Each plug-in module in a switch gives off up to 2.5 W. Design the sink that rides on its top and passes this to indoor air moving along x at 2 m/s. In mm, x 0 is the cage's mouth, y 0 the bay's middle, z 0 the roof's upper face.

- Roof: 0.25 thick, window x 21 to 47, 10.5 wide. A tab's rear face stands at x 12.85.
- Module: slides in from the front; its top ends at z −0.65 to −0.5. With the bay empty, the sink rests on the roof.
- Spring clip, up to 10 N: feet at z 1.4, one at x 15.3–16.2 (2 wide, middle), two at x 45.7–46.8 (1.5 wide, y ±4). Its side rails have undersides at z 2.2 and inner edges at y ±5.85.
- Neighbouring sinks: pitch 14.25.
- Lid: z 9.3.

We need 400,000 a year, four to a cage, each under 5 g.

Aluminium 6063 conducts well and keeps the sink to 3.4 g. I extrude the profile across the bay, so that ten ribs, the base, the pad and its ramps come in one section. Slices are then slit along x, which turns the ribs into 40 pins of 1.0 × 1.45 and lets the air through, and the pad's sides are milled back to fit the window. Gaps of 1.95 between ribs, 5.1 deep, stay within an extrusion ratio of three to one.

The pad is 25.4 × 10.3 and reaches z −1.0, so a module lifts it by 0.35 to 0.5. Its front ramp of 30 degrees starts at z −0.25, well above the module's nose. At the rear a square face 0.7 high still bears on the window's edge at a lift of 0.5.

The base is 36 × 13.9 × 1.4. It leaves 0.35 to the next sink and a ledge at each end for the clip's feet. The outer pins end at y 5.675, inside the rails, and the base meets those rails before the pad can leave its window.

CAD program (FreeCAD, mm):

```python
"""Heat sink."""

import FreeCAD as App
import Part
from FreeCAD import Vector
from math import radians, tan

T = 0.25
WINDOW_X, WINDOW_L, WINDOW_W = 34, 26, 10.5
SINK_X, SINK_L, SINK_W = 13, 36, 13.9  # 0.35 between neighbours, which float 0.1 each way
BASE_H, SINK_H = 1.4, 6.5  # the base meets the clip's rails before the pad leaves its window
SAW_STEP = 0.05  # the saw cuts stop this far above the extruded grooves
FIN_X, FIN_L, FIN_W = 16.7, 1.0, 1.45
FIN_COLUMNS, FIN_PITCH_X, FIN_ROWS, FIN_PITCH_Y = 10, 2.95, 4, 3.3
PAD_W, PAD_H = WINDOW_W - 0.2, 1.0
PAD_FRONT, PAD_REAR = WINDOW_X - WINDOW_L / 2 + 0.4, WINDOW_X + WINDOW_L / 2 - 0.2  # the roof's tab stops it before the window's front edge
FRONT_RAMP, REAR_RAMP, RAMP_ANGLE = PAD_H - T, 0.3, 30  # heights; above the rear one a square face stays in the window

columns = [FIN_X + i * FIN_PITCH_X for i in range(FIN_COLUMNS)]
rows = [(j - (FIN_ROWS - 1) / 2) * FIN_PITCH_Y for j in range(FIN_ROWS)]

base = Part.makeBox(SINK_L, SINK_W, BASE_H, Vector(SINK_X, -SINK_W / 2, 0))
steps = [
    Part.makeBox(FIN_L, SINK_W, BASE_H + SAW_STEP, Vector(x, -SINK_W / 2, 0))
    for x in columns
]
fins = [
    Part.makeBox(FIN_L, FIN_W, SINK_H, Vector(x, y - FIN_W / 2, 0))
    for x in columns for y in rows
]

# pad, with a ramp at each end
run = 1 / tan(radians(RAMP_ANGLE))
profile = [
    (PAD_FRONT, 0), (PAD_FRONT, FRONT_RAMP - PAD_H), (PAD_FRONT + FRONT_RAMP * run, -PAD_H),
    (PAD_REAR - REAR_RAMP * run, -PAD_H), (PAD_REAR, REAR_RAMP - PAD_H), (PAD_REAR, 0),
]
points = [Vector(x, -PAD_W / 2, z) for x, z in profile]
pad = Part.Face(Part.makePolygon(points + points[:1])).extrude(Vector(0, PAD_W, 0))

result = base.multiFuse(steps + fins + [pad]).removeSplitter()
Part.show(result)
```
